This post stands at a corner of a spraying drone's body, 122 mm high between deck and tank cradle, and holds a landing leg; 400 of this hand are needed a year, for wet fields with drifting pesticide. From the middle of its lower end, with x outward and y toward the body's middle, a 25.4 mm leg tube enters from below, leaning 2.5 degrees, and is held by two M5 bolts along y at x 2.0, z 15 and x 0.6, z 48, each through a 25.8 mm long sleeve in the tube; an M6 tie bolt from deck to cradle passes upright at x -14.5, y 9.5. The side wall is screwed to the outward face with M3 at y ±8, z 8 and 114, a plate's tab is riveted to the inward y face with 4 mm rivets at x -4 and 10, z 72, and the skid may push 100 N sideways 228 mm below the lower bolt.

The post has to surround a tube, leave room for a bolt beside it and offer flat faces to a wall and a tab. Box tube of 40 by 30 by 2 mm does all of that with no machining but sawing and drilling in a jig. Its inside is 26 mm across, so the 25.8 mm sleeves fit with 0.2 mm to spare, and the leg bolts clamp the walls onto them instead of crushing the tube.

Nobody can hold a nut inside the post or the closed body, so the holes are sized for self-clinching nuts: 6.4 mm in the inward face for M5, with 5.1 mm opposite for the bolt, and 4.2 mm for the wall's M3 screws. The side load puts 100 × 228/33 + 100 = 790 N on the lower bolt. Each wall takes half, 395 N. Under the bolt's head that bears on 5 × 2 mm, about 40 MPa; in the inward wall only the nut's 0.9 mm shank fills the 6.4 mm hole, which makes 395/(6.4 × 0.9) = 69 MPa. 6063-T6 yields at about 170 MPa and takes both easily.

The part in CadQuery (millimetres):

```python
"""Leg post. Its face toward y takes the clinch nuts of the leg's bolts, and the rivets of the lower plate's tab."""

from math import radians, tan
import cadquery as cq

CLINCH = {3: (6.3, 1.5, 4.2), 4: (7.9, 2, 5.4), 5: (8.7, 2, 6.4)}
RIVET_HOLE = {3.2: 3.3, 4: 4.1}
BODY_Z, BODY_H = 230, 122  # underside and height of the walls
TAB_RIVET_X = (-4, 10)
TAB_RIVET_Z = 302
POST_W, POST_D, POST_WALL, POST_R = 40, 30, 2, 2
POST_SCREW_Y, POST_SCREW_Z = 8, (8, BODY_H - 8)
LEG_SPLAY = 2.5
LEG_TOP = 291
LEG_BOLT_Z = (245, 278)


def leg_offset(z):
    """How far the leg's axis lies outside its post's middle at that height."""
    return (LEG_TOP - z) * tan(radians(LEG_SPLAY))


post = cq.Workplane("XY").rect(POST_W, POST_D).extrude(BODY_H).edges("|Z").fillet(POST_R)
post = post.cut(cq.Workplane("XY").rect(POST_W - 2 * POST_WALL, POST_D - 2 * POST_WALL).extrude(BODY_H))

leg_bolts = cq.Workplane("XZ").pushPoints([(leg_offset(z), z - BODY_Z) for z in LEG_BOLT_Z])
post = post.cut(leg_bolts.circle(5.1 / 2).extrude(POST_D, both=True))
post = post.cut(leg_bolts.circle(CLINCH[5][2] / 2).extrude(-POST_D))

post = post.cut(
    cq.Workplane("YZ")
    .workplane(offset=POST_W / 2)
    .pushPoints([(s * POST_SCREW_Y, z) for s in (-1, 1) for z in POST_SCREW_Z])
    .circle(CLINCH[3][2] / 2)
    .extrude(-2 * POST_WALL)
)
post = post.cut(
    cq.Workplane("XZ")
    .workplane(offset=-POST_D / 2)
    .pushPoints([(x, TAB_RIVET_Z - BODY_Z) for x in TAB_RIVET_X])
    .circle(RIVET_HOLE[4] / 2)
    .extrude(2 * POST_WALL)
)

result = post
```
